Each of an unmanned aircraft's two booms, a round tube of 40 mm, is clamped under the wing at two stations, and one design of upper clamp half should serve all four places, 240 a year. With the tube's axis as datum, the wing's flat underside lies 29 mm above it; the wing's bolts come down through it, one M6 on the centreline at the front station or two M5 at ±10 mm at the rear one, and end 8 mm below that face. The lower clamp half is drawn up by two M5 screws at ±28 mm, and a 4 mm pin 8 mm aft of the middle must enter the tube's wall. With one rotor at full thrust and the other idle, a station is pushed up with 1.1 kN or pulled down with 0.8 kN.

One hole pattern settles the shared design: a threaded M6 in the middle and an M5 on each side, so that the same block fits both stations. The wing bolts get 8 mm of thread and stop short of the tube.

The block is 24 mm long and has one profile throughout. It is milled on end from 6061-T6, then drilled, tapped and reamed in a jig, and anodised. Its 4.2 mm inside corners suit an 8 mm cutter.

The bore is 40.06 mm and stops 0.5 mm above the axis, so that the screws pinch the tube before the halves can meet. The ears are 67 mm across and reach 12 mm above the axis, which gives the clamp screws about 10 mm of thread. Above them the flanks narrow from 44 to 32 mm at the wing. The pin's hole is reamed 0.02 mm under size, for a press fit.

CAD program (FreeCAD, mm):

```python
"""Boom saddle."""

from math import sqrt
import FreeCAD as App
import Part
from FreeCAD import Vector

WING_Z = 570
BOLT_PAIR = 20
BOOM_Z = 541
CLAMP_BORE = 40.06
CLAMP_SPLIT = 0.5
CLAMP_SCREW_X = 28
CLAMP_W = 67
CAP_R = 23
SADDLE_L, SADDLE_EAR, SADDLE_TOP_W = 24, 12, 32
CLOCK_PIN = (4, 10)
SADDLE_PIN_Y = 8

CLAMP_HOLES = [(CLAMP_SCREW_X, 0), (-CLAMP_SCREW_X, 0)]


def clamp_bore(side):
    """Half the bore from the split to its crown."""
    r = CLAMP_BORE / 2
    x = sqrt(r * r - CLAMP_SPLIT ** 2)
    return Vector(-x, 0, side * CLAMP_SPLIT), Vector(0, 0, side * r), Vector(x, 0, side * CLAMP_SPLIT)


SADDLE_TOP = WING_Z - BOOM_Z
BOLT_PATTERN = ((0, 6), (BOLT_PAIR / 2, 5), (-BOLT_PAIR / 2, 5))  # x and thread: a block suits the front bolt or the rear pair


def saddle_outline():
    flank = [(CLAMP_W / 2, CLAMP_SPLIT), (CLAMP_W / 2, SADDLE_EAR), (CAP_R - 1, SADDLE_EAR), (SADDLE_TOP_W / 2, SADDLE_TOP)]
    start, crown, end = clamp_bore(1)
    right = [Vector(x, 0, z) for x, z in flank]
    left = [Vector(-x, 0, z) for x, z in reversed(flank)]
    bore = Part.Arc(start, crown, end).toShape()
    sides = Part.makePolygon([end, *right, *left, start])
    return Part.Face(Part.Wire([bore, *sides.Edges]))


def hole(x, y, radius):
    return Part.makeCylinder(radius, SADDLE_TOP + 1, Vector(x, y, 0))


saddle = saddle_outline().translated(Vector(0, -SADDLE_L / 2, 0)).extrude(Vector(0, SADDLE_L, 0))
corners = [
    e for e in saddle.Edges
    if abs(abs(e.CenterOfMass.x) - CAP_R + 1) < 0.01 and abs(e.CenterOfMass.z - SADDLE_EAR) < 0.01
]
saddle = saddle.makeFillet(4.2, corners)

holes = [hole(x, y, 5 / 2) for x, y in CLAMP_HOLES]
holes += [hole(x, 0, thread / 2) for x, thread in BOLT_PATTERN]
holes.append(hole(0, SADDLE_PIN_Y, (CLOCK_PIN[0] - 0.02) / 2))

result = saddle.cut(holes)
Part.show(result)
```
